- Holds 11 L of pesticide mix under a drone, and carries its 5 kg battery, pump and radars.
- Datum: the craft's centre at ground level; nose toward -y.
- Hung from four level lugs, underside at z = 238, x = ±167, with M4 screws at y = ±49 and ±83.
- Legs at y = ±66 lean inward. Their inner faces are at x = ±190 at z = 218, and ±166 at z = 284.
- Battery tray: 204 mm wide, underside at z = 269.5, M4 screws at (±95, ±88). The battery comes in from the nose, lifted over a 24 mm knob on the tray, and should sit low, on the tray's top at z = 272.
- Filler neck: a 76 mm spigot on top, at the rear. Outlet neck: a 24 mm spigot at the lowest level.
- Pump: four M4 screws, 62 × 40 mm apart, under the rear. Radar bracket: four M4 screws, 73 × 39 mm apart, on the nose. Its foot folds back level under the nose to y = -165, top at z = 202.5, with a radar 66 mm wide and 26 mm deep beneath.
- Landings reach 3 g with a full tank. 2,000 a year.

This is a closed hollow body nearly 500 mm long, with no room for a seam flange between the legs. Rotational moulding makes it in one piece, and its mould is cheap enough for 2,000 a year. HDPE stands up to the chemicals. The wall is 3 mm.

The sides are widest at z = 218 and slope inward above, following the legs. Pockets let the four lugs in. On top, a well about 16 mm deep takes the tray and lowers the battery. Toward the nose nothing stands higher than z = 276. That is 4 mm above the tray's top but below the knob's, so the lifted battery passes over it.

The flat bottom at z = 157 holds the outlet. Behind it the floor rises at 25°, which makes the pump's seat and drains the rear toward the outlet. The nose leans back 15° for the radar bracket. A notch under it, up to z = 207, clears the bracket's foot and its radar.

Twenty 9 mm holes take welded-in threaded bosses. The pockets cost volume: with the flat bottom at z = 162 and the hull's lower corners at z = 196, I estimate 10.7 L, slightly short of the 11 L. So the bottom lies 5 mm lower, at z = 157, and those corners at z = 191. That adds about 0.5 L, for 11.2 L; the outlet sits 5 mm lower with it and the pump 3 mm, and the notch stays. Beside the notch the underside comes down to z = 190, level with the lead of the radar beneath. I ask the wiring's designer to run that lead 5 mm lower there.

CAD program (CadQuery, mm):

```python
"""Tank."""

import math
import cadquery as cq

SIDES = (1, -1)


def sin(degrees):
    return math.sin(math.radians(degrees))


def cos(degrees):
    return math.cos(math.radians(degrees))


def tan(degrees):
    return math.tan(math.radians(degrees))


def four(x, y):
    return [(x * i, y * j) for j in SIDES for i in SIDES]


LEG_Y = 66
LUG_Z = 238
LUG_X = 167
LUG_SCREW_Y = 17
TANK_WALL, TANK_R, POCKET_R, RIM_R = 3, 9, 4, 6
BELT_Z, TANK_TOP, TANK_BOTTOM, WELL_Z, WELL_X = 218, 284, 157, 267.5, 107
BELT = [(116, -219), (187, -148), (187, 118)]
TAIL, KEEL = (50, 274, 262), [(55, -100), (55, 50)]
NOSE_LEAN, NOSE_TOP, NOTCH_Z = 15, 276, 207
FILLER_Y = 216
FILLER_BORE = 76
OUTLET_Y = -55
OUTLET_BORE = 24
INSERT_D = 9
INSERT_FLANGE = 2
TRAY_REAR = 122
TRAY_SCREWS = four(95, 88)
LUG_SCREWS = four(LUG_X, LEG_Y + LUG_SCREW_Y) + four(LUG_X, LEG_Y - LUG_SCREW_Y)
BRACKET_SCREWS = [(x, y) for x in (36.5, -36.5) for y in (8, 47)]
PUMP_AT, PUMP_SCREWS = 95, four(31, 20)  # up the tank's rear slope from the keel

NOSE = cq.Plane((0, BELT[0][1], BELT_Z), (1, 0, 0), (0, -cos(NOSE_LEAN), sin(NOSE_LEAN)))
REAR_SLOPE = math.degrees(math.atan2(TAIL[2] - TANK_BOTTOM, TAIL[1] - KEEL[1][1]))
PUMP_SEAT = cq.Plane(
    (0, KEEL[1][1] + PUMP_AT * cos(REAR_SLOPE), TANK_BOTTOM + PUMP_AT * sin(REAR_SLOPE)),
    (-1, 0, 0),
    (0, sin(REAR_SLOPE), -cos(REAR_SLOPE)),
)  # y up the slope
INSERTS = [
    (cq.Plane((0, 0, WELL_Z)), TRAY_SCREWS),
    (cq.Plane((0, 0, LUG_Z - INSERT_FLANGE)), LUG_SCREWS),
    (NOSE, BRACKET_SCREWS),
    (PUMP_SEAT, PUMP_SCREWS),
]


def faceted(inside, facets, grow, radius):
    """A convex body round the point inside, bounded by planes through three points each, grown by grow, with round edges."""
    body = cq.Workplane(origin=inside).box(900, 900, 900)
    for facet in facets:
        a, b, c = (cq.Vector(*point) for point in facet)
        normal = (b - a).cross(c - a).normalized()
        normal = normal * math.copysign(1, normal.dot(a - cq.Vector(*inside)))
        plane = cq.Plane(a + normal * (grow - radius), normal=normal)
        body = body.intersect(cq.Workplane(plane).rect(4000, 4000).extrude(-4000))
    shells = body.solids().val().shell([], radius).Shells()
    return cq.Solid.makeSolid(max(shells, key=lambda shell: shell.Area()))


def both_sides(facets):
    return [*facets, *([(-x, y, z) for x, y, z in facet] for facet in facets)]


def level(z):
    return (0, 0, z), (1, 0, z), (0, 1, z)


def crosswise(a, b):
    """The facet through two points (y, z), square to the tank's middle plane."""
    return (0, *a), (1, *a), (0, *b)


def recess(corners, floor, mouth, lean, wall):
    """A pocket from its floor out to mouth, with leaning sides, grown by the wall."""
    middle = cq.Vector(sum(x for x, y in corners) / len(corners), sum(y for x, y in corners) / len(corners), 0)
    facets = [level(floor), level(mouth)]
    for a, b in zip(corners, [*corners[1:], corners[0]]):
        out = cq.Vector(a[1] - b[1], b[0] - a[0], 0).normalized()
        out = out * math.copysign(tan(lean) * abs(mouth - floor), out.dot(cq.Vector(*a, 0) - middle))
        facets.append(((*a, floor), (*b, floor), (a[0] + out.x, a[1] + out.y, mouth)))
    return faceted((middle.x, middle.y, (floor + mouth) / 2), facets, wall, POCKET_R + wall)


def sink(body, pocket, radius):
    """Cut a pocket into the body and round its rim."""
    old = [*body.val().Edges(), *pocket.Edges()]
    body = body.cut(pocket)
    rim = cq.Compound.makeCompound(body.val().Edges()).cut(*old).Edges()
    return body.newObject(rim).fillet(radius).clean()


def tank_body(wall):
    """The tank's outside, or with a wall the room inside."""
    nose, cheek, hip = ((*corner, BELT_Z) for corner in BELT)
    chin, jowl, flank = (113, -214, 191), (182, -145, 191), (182, 100, 191)
    fore, aft = ((*corner, TANK_BOTTOM) for corner in KEEL)
    shoulder, back = (158, -112, TANK_TOP), (158, 104, TANK_TOP)
    under = [crosswise(nose[1:], chin[1:]), crosswise(chin[1:], fore[1:])]
    hull = [level(TANK_TOP), level(TANK_BOTTOM), crosswise(nose[1:], (-172, WELL_Z)), crosswise(TAIL[1:], (TAIL[1] - 3, TANK_TOP)), crosswise(TAIL[1:], aft[1:]), *under,
            *both_sides([(nose, cheek, shoulder), (cheek, hip, back), (hip, TAIL, back), (nose, cheek, jowl), (cheek, hip, flank), (chin, jowl, fore), (jowl, flank, aft),
                         (hip, TAIL, aft)])]
    pad = [level(NOSE_TOP), crosswise(nose[1:], NOSE.toWorldCoords((0, 50, 0)).toTuple()[1:]), crosswise((-183, NOSE_TOP), (-173, WELL_Z)), level(BELT_Z - 8), under[0],
           *both_sides([((88, 0, BELT_Z), (88, 1, BELT_Z), (85, 0, 252)), ((85, 0, 252), (85, 1, 252), (62, 0, NOSE_TOP))])]
    rounding, above, well = TANK_R - wall, TANK_TOP + 40, TRAY_REAR + 6
    deck = [recess([(-220, -260), (220, -260), (220, -120), (-220, -120)], WELL_Z - 1.5, above, 35, wall),
            recess([(-WELL_X, -260), (WELL_X, -260), (WELL_X, well), (-WELL_X, well)], WELL_Z, above, 12, wall)]
    groove = recess([(90, 18), (220, 18), (220, -18), (90, -18)], TANK_TOP - 7, above, 25, wall)
    scoop = recess([(24, 158), (220, 158), (220, 300), (140, 300)], TANK_TOP - 7, above, 25, wall)
    dimple = recess([(124, -180), (148, -156), (190, -170), (140, -220)], BELT_Z + 15, above, 14, wall)
    seats = [recess([(LUG_X - 11, y - 28), (220, y - 40), (220, y + 40), (LUG_X - 11, y + 28)], LUG_Z - INSERT_FLANGE, above, 7, wall) for y in (LEG_Y, -LEG_Y)]
    notch = recess([(-50, -260), (50, -260), (50, -158), (-50, -158)], NOTCH_Z, TANK_BOTTOM - 10, 8, wall)
    right = [groove, scoop, dimple, *seats]

    body = cq.Workplane(obj=faceted((0, 0, BELT_Z), hull, -wall, rounding)).clean()
    for pocket, radius in zip(deck, (RIM_R + 1, RIM_R)):
        body = sink(body, pocket, radius - wall)
    body = body.union(cq.Workplane(obj=faceted((0, -200, 240), pad, -wall, rounding - 2)))
    for pocket in (notch, *right, *(pocket.mirror("YZ") for pocket in right)):
        body = sink(body, pocket, RIM_R - wall)
    return body


def make_tank():
    tank = tank_body(0).cut(tank_body(TANK_WALL))
    tank = tank.cut(cq.Workplane(origin=(0, FILLER_Y, TANK_TOP)).circle(FILLER_BORE / 2).extrude(TANK_WALL + 1, both=True))
    for plane, points in INSERTS:
        tank = tank.cut(cq.Workplane(plane).workplane(offset=1).pushPoints(points).circle(INSERT_D / 2).extrude(-(TANK_WALL + 2)))
    return tank.cut(cq.Workplane(origin=(0, OUTLET_Y, TANK_BOTTOM - 1)).circle(OUTLET_BORE / 2).extrude(TANK_WALL + 2))


result = make_tank()
```
